- Top panel of the cover over batteries, pumps and hydraulics on a glass lifter.
- Datum: the front wall's outer face and the floor.
- The front wall's top is 519 mm high. The rear wall's top is 760 mm high, and the cover's rear edge lies about 861 mm back.
- Sloping side strips are welded along both long edges, 524 mm apart. Those edges follow an arc of 1,500 mm radius that rises to the rear.
- A hydraulic cylinder, 77 mm in diameter, comes up through the panel on the middle line. At panel height its axis moves between 601 and 674 mm from the front wall.
- A 14 mm hose runs up in front of the cylinder, and its front edge can be 73 mm ahead of that axis.
- The whole cover must come off with the cylinder in place, handled by one person.
- Rain; 150 a year.

The cylinder can't be taken out just to reach a battery, so its opening can't be a closed hole. I make it a slot that runs out through the rear edge. The cover is lifted a little and slid forward off the cylinder.

The slot is 92 mm wide, which leaves 7.5 mm on each side of the barrel. It starts 522 mm from the front wall. That is 40 mm ahead of the barrel's foremost position, and the hose needs that space. Rain can enter here, so the floor below has to drain. The slot's inner corners are rounded at 10 mm.

The sheet is 2 mm DC01, cut flat by laser and then rolled to 1,500 mm. It bends in one direction only, so rolls are enough and no press tool is needed. The curve and the welded side strips stiffen it, and the panel weighs about 7 kg. Paint follows after welding.

CAD program (CadQuery, mm):

```python
"""Cover top.

x runs to the rear, and the front wall's outer face is at x = 218; z is the height above the floor.
"""

import math
import cadquery as cq

BODY_FRONT = 218
HEEL = (1305, 1255)  # the boom's pivot
LEAN = 14  # of the mast and the rear wall
MAST = (200, 100, 8, 16)


def mast_x(z, back=0):
    """x at the height z on the mast's middle line, or on a line parallel to it further back."""
    return HEEL[0] + (z - HEEL[1]) * math.tan(math.radians(LEAN)) + back / math.cos(math.radians(LEAN))


def wall_x(z):
    return mast_x(z, -MAST[0] / 2)


ARCH_R, ARCH_CROWN, ARCH_MID = 1500, (1050, 712), 16.5  # the cover's edge; its middle leans forward by ARCH_MID
COVER_T = 2
COVER_RISE = 54
COVER_TOP_W = 524
COVER_SLOT = (740, 92)  # for the lift cylinder: front end, width


def polar(r, angle, centre=(0, 0)):
    return (centre[0] + r * math.cos(math.radians(angle)), centre[1] + r * math.sin(math.radians(angle)))


def heading(a, b):
    return math.degrees(math.atan2(b[1] - a[1], b[0] - a[0]))


ARCH_CENTRE = (ARCH_CROWN[0], ARCH_CROWN[1] - ARCH_R)
TOP_CENTRE = polar(COVER_RISE, 90 + ARCH_MID, ARCH_CENTRE)


def arch_z(x, r, centre=ARCH_CENTRE):
    return centre[1] + math.sqrt(r**2 - (x - centre[0]) ** 2)


def arch_ends(r, centre=ARCH_CENTRE):
    """Where an arch meets the body's front and its leaning rear."""
    rear = wall_x(centre[1] + r)
    return (BODY_FRONT, arch_z(BODY_FRONT, r, centre)), (rear, arch_z(rear, r, centre))


TOP_ANGLES = [heading(TOP_CENTRE, end) for end in arch_ends(ARCH_R, TOP_CENTRE)]

front, rear = TOP_ANGLES
middle = (front + rear) / 2
outer_r = ARCH_R + COVER_T
part = (
    cq.Workplane("XZ")
    .moveTo(*polar(ARCH_R, rear, TOP_CENTRE))
    .threePointArc(polar(ARCH_R, middle, TOP_CENTRE), polar(ARCH_R, front, TOP_CENTRE))
    .lineTo(*polar(outer_r, front, TOP_CENTRE))
    .threePointArc(polar(outer_r, middle, TOP_CENTRE), polar(outer_r, rear, TOP_CENTRE))
    .close()
    .extrude(COVER_TOP_W / 2, both=True)
)

start = (COVER_SLOT[0], arch_z(COVER_SLOT[0], ARCH_R, TOP_CENTRE))
x, z = polar(1, heading(TOP_CENTRE, start))
slot = (
    cq.Workplane(cq.Plane((start[0], 0, start[1]), (z, 0, -x), (x, 0, z)))
    .center(500 / 2, 0)
    .placeSketch(cq.Sketch().rect(500, COVER_SLOT[1]).vertices().fillet(10))
    .extrude(100, both=True)
)

result = part.cut(slot)
```
